A wheeled outdoor robot has a spring damper at each wheel. This part hangs the damper's upper eye under the deck. 1,600 are needed a year.

Datum: the deck's underside, directly above the damper's axis.
- The eye is 12 mm wide and 15 mm across. Its centre lies 18 mm below the deck, and its pin runs fore and aft.
- The pin is a stainless shoulder screw: 8 mm shoulder, 60 mm long, then 11 mm of M6 thread.
- The deck is 6 mm thick with a 3 mm wall foot on it. M5 × 16 screws come down through two holes, 56 mm apart fore and aft, 5 mm outboard of the damper's axis.
- The spring's collar begins 33 mm below the deck; stay above 30 mm.
- Load: 1.0 kN upward in a pothole, 0.12 kN downward when the robot is lifted. The damper swings by about 1°.
- Rain, grit, -20 to 50 °C.

The load is mostly a push into the deck, so a solid block with a slot does the job: the force goes from the pin through two thick cheeks straight up. I mill it from 6061-T6 bar, 24 × 72 × 27 mm. The length comes from the deck's screws, 56 mm apart with 8 mm beyond each.

The slot is 12.4 mm wide, which leaves the eye 0.2 mm on each side. Its roof is 6 mm below the deck and clears the eye by 4.5 mm.

The pin's seat is reamed to 8 mm for the whole 60 mm of shoulder, and the last 12 mm of the block takes the M6 thread. No nut is needed. Below the pin 5 mm of metal remains for the downward pull.

The deck's screws leave 7 mm for the block, so its M5 threads are 8.5 mm deep. Their drill points stop 3 mm above the pin's bore.

The part in CadQuery (millimetres):

```python
"""Damper clevis. Its top lies on z = 0, and the damper hangs under the origin."""

import cadquery as cq

ARM_RAIL = 16
ARM_GAP = 40
PIVOT_PLAY = 0.2
PIVOT_D = 8
PIVOT_L = {"Inner pivot screw": 20, "Outer pivot screw": 25, "Damper pin": 60}
DAMPER_X = 118
DAMPER_TOP = 252
DAMPER_EYE_W = 12
CLEVIS_W, CLEVIS_H, CLEVIS_BASE = 24, 27, 6
DECK_Z = 270
BAY_SCREW_X = 123
PITCH = {3: 0.5, 4: 0.7, 5: 0.8, 6: 1, 8: 1.25}
SIDES = (1, -1)


def tap(points, d, depth):
    """A blind thread, drilled three pitches deeper."""
    thread = cq.Workplane("XY").pushPoints(points).circle(d / 2).extrude(-depth)
    return thread.pushPoints(points).circle((d - PITCH[d]) / 2).extrude(-(depth + 3 * PITCH[d]))


width, pin, screw = ARM_GAP + 2 * ARM_RAIL, DAMPER_TOP - DECK_Z, BAY_SCREW_X - DAMPER_X
slot = (
    cq.Workplane("XY", origin=(0, 0, -CLEVIS_BASE))
    .rect(CLEVIS_W, DAMPER_EYE_W + 2 * PIVOT_PLAY)
    .extrude(-CLEVIS_H)
)
pin_hole = (
    cq.Workplane("XZ", origin=(0, -width / 2, pin))
    .circle(PIVOT_D / 2)
    .extrude(-PIVOT_L["Damper pin"])
)
end_hole = cq.Workplane("XZ", origin=(0, width / 2, pin)).circle(6 / 2).extrude(ARM_RAIL)

clevis = (
    cq.Workplane("XY")
    .rect(CLEVIS_W, width)
    .extrude(-CLEVIS_H)
    .cut(slot)
    .cut(pin_hole)
    .cut(end_hole)
    .cut(tap([(screw, side * (width - ARM_RAIL) / 2) for side in SIDES], 5, 8.5))
)

result = clevis
```
